A spur pair drives a robot's forearm roll. It needs a housing that carries the motor and keeps the grease in.

Datum: the gearbox axis at its back face; the motor's axis lies 52 mm to one side.

- The gearbox back is 90 mm across, with a recess 70 wide and 2 deep, and room for M4 threads at 39.5 mm radius.
- The motor's mounting face lies 34 mm behind the gearbox's back face. The gear is 62 mm across and reaches from 3 to 14 mm behind that back face.
- The pinion is 46 mm across and ends 2.5 mm behind the back face.
- The motor has a 50 mm pilot and four M5 holes on a 70 circle. Peak torque is 3.8 N m.
- A turning 27 mm cable tube passes through the gearbox axis and needs a 37 × 7 lip seal.
- Room: 55 mm away from the motor, 90 toward it, 60 to either side.
- Grease is filled and drained in place.
- 300 a year.

Two bores 52 mm apart must be true to each other, so the case is milled from a block of 6061, which also holds the motor's threads. It is 34 mm long.

The gear turns in a 65 mm bore, with 1.5 mm round its teeth. The pinion turns in the motor's own 50 mm pilot bore, with 2 mm round it, and the two bores break into each other at the mesh.

The pinion's bore reaches out past the gearbox, which couldn't cover it. It is therefore blind, 32.3 mm deep, with a 1.7 mm wall left at its end. The gearbox back then closes the gear's side, and no separate lid is needed.

A pilot 1.8 mm high enters the recess and centres the case. Four long M4 screws hold it, grouped clear of the pinion.

The seal sits in the 10 mm wall on the motor's side. Two M10 × 1 ports pass through that wall, on the side away from the motor.

CAD program (CadQuery, mm):

```python
"""Gear case. Its origin is on the gearbox axis at the motor's mounting face, with X toward the motor's axis and Z toward the gearbox, whose back face lies at Z = 34."""

import math
import cadquery as cq


def polar(r, angle, at=(0, 0)):
    return at[0] + r * math.cos(math.radians(angle)), at[1] + r * math.sin(math.radians(angle))


PLAY = 0.04
GREASE_PLUG_D = 10
PLUG_TAP = 11
MOTOR_PILOT, MOTOR_PCD = 50, 70
MOTOR_SCREW, MOTOR_SCREW_CORE = 5, 4.2
MOTOR_TAP, MOTOR_DRILLED = 11, 14
HUB_4_BORE, HUB_4_RECESS = 29, 70  # the gearbox's hollow input, and the recess in its back

GEAR_4_MODULE, GEAR_4_TEETH, GEAR_4_PINION = 1, 60, 44
MOTOR_4_OUT = GEAR_4_MODULE * (GEAR_4_TEETH + GEAR_4_PINION) / 2
GEAR_CASE_L = 34
GEAR_CASE_WALL = 10
GEAR_CASE_PILOT_H = 1.8
GEAR_ROOM_4, PINION_ROOM_END, GUIDE_SEAL = 65, 32.3, (27, 37, 7)  # the pinion turns in a blind bore, so that the reducer's back shuts the case
GEAR_CASE_BOLT_CLEAR_D = 4.5
GEAR_CASE_BOLTS = [polar(39.5, a) for a in (-90, -60, 60, 90)]
GEAR_CASE_SIDE = [(0, 0, 37), (*GEAR_CASE_BOLTS[0], 5), (MOTOR_4_OUT + 24, -24, 7), (MOTOR_4_OUT + 24, 24, 7), (*GEAR_CASE_BOLTS[-1], 5)]
GEAR_CASE_PORTS = [polar(26, a) for a in (140, -140)]


def outline(circles):
    """An outline of arcs around the circles, joined by their tangents."""
    ways = [
        math.degrees(math.atan2(v - y, u - x) - math.acos((r - s) / math.hypot(u - x, v - y)))
        for (x, y, r), (u, v, s) in zip(circles, circles[1:] + circles[:1])
    ]
    wire = cq.Workplane("XY")
    for i, ((x, y, r), a, b) in enumerate(zip(circles, ways[-1:] + ways[:-1], ways)):
        turn = (b - a) % 360
        start, middle, end = [polar(r, a + turn * k / 2, (x, y)) for k in range(3)]
        wire = wire.lineTo(*start) if i else wire.moveTo(*start)
        wire = wire.threePointArc(middle, end)
    return wire.close()


def turned(profile):
    """A solid of revolution about Z from corners (r, z)."""
    return cq.Workplane("XZ").polyline(profile).close().revolve(360, (0, 0, 0), (0, 1, 0))


def rod(d, z0, z1):
    return cq.Workplane("XY", origin=(0, 0, z0)).circle(d / 2).extrude(z1 - z0)


def seat(d, floor, lead):
    """A machined bore from the mounting face to its floor, with a lead-in."""
    return turned([(0, -1), (d / 2 + lead, -1), (d / 2 + lead, 0), (d / 2, lead), (d / 2, floor), (0, floor)])


r, core = MOTOR_SCREW / 2, MOTOR_SCREW_CORE / 2
tap = turned([
    (0, -0.1), (r, -0.1), (r, MOTOR_TAP), (core, MOTOR_TAP),
    (core, MOTOR_DRILLED), (0, MOTOR_DRILLED + 0.6 * core),
]).val()
motor_taps = (
    cq.Workplane("XY", origin=(MOTOR_4_OUT, 0, 0))
    .polarArray(MOTOR_PCD / 2, 45, 360, 4)
    .eachpoint(lambda place: tap.moved(place), True)
)
bolt_holes = cq.Workplane("XY").pushPoints(GEAR_CASE_BOLTS).circle(GEAR_CASE_BOLT_CLEAR_D / 2).extrude(GEAR_CASE_L)
grease_ports = cq.Workplane("XY").pushPoints(GEAR_CASE_PORTS).circle(GREASE_PLUG_D / 2).extrude(PLUG_TAP)

case = (
    outline(GEAR_CASE_SIDE)
    .extrude(GEAR_CASE_L)
    .union(rod(HUB_4_RECESS - PLAY, GEAR_CASE_L, GEAR_CASE_L + GEAR_CASE_PILOT_H))
    .cut(rod(GEAR_ROOM_4, GEAR_CASE_WALL, GEAR_CASE_L + 3))
    .cut(seat(MOTOR_PILOT, PINION_ROOM_END, 0.4).translate((MOTOR_4_OUT, 0, 0)))
    .cut(rod(HUB_4_BORE, 0, GEAR_CASE_WALL))
    .cut(seat(GUIDE_SEAL[1], GUIDE_SEAL[2], 0.4))
    .cut(bolt_holes)
    .cut(motor_taps)
    .cut(grease_ports)
)

result = case
```
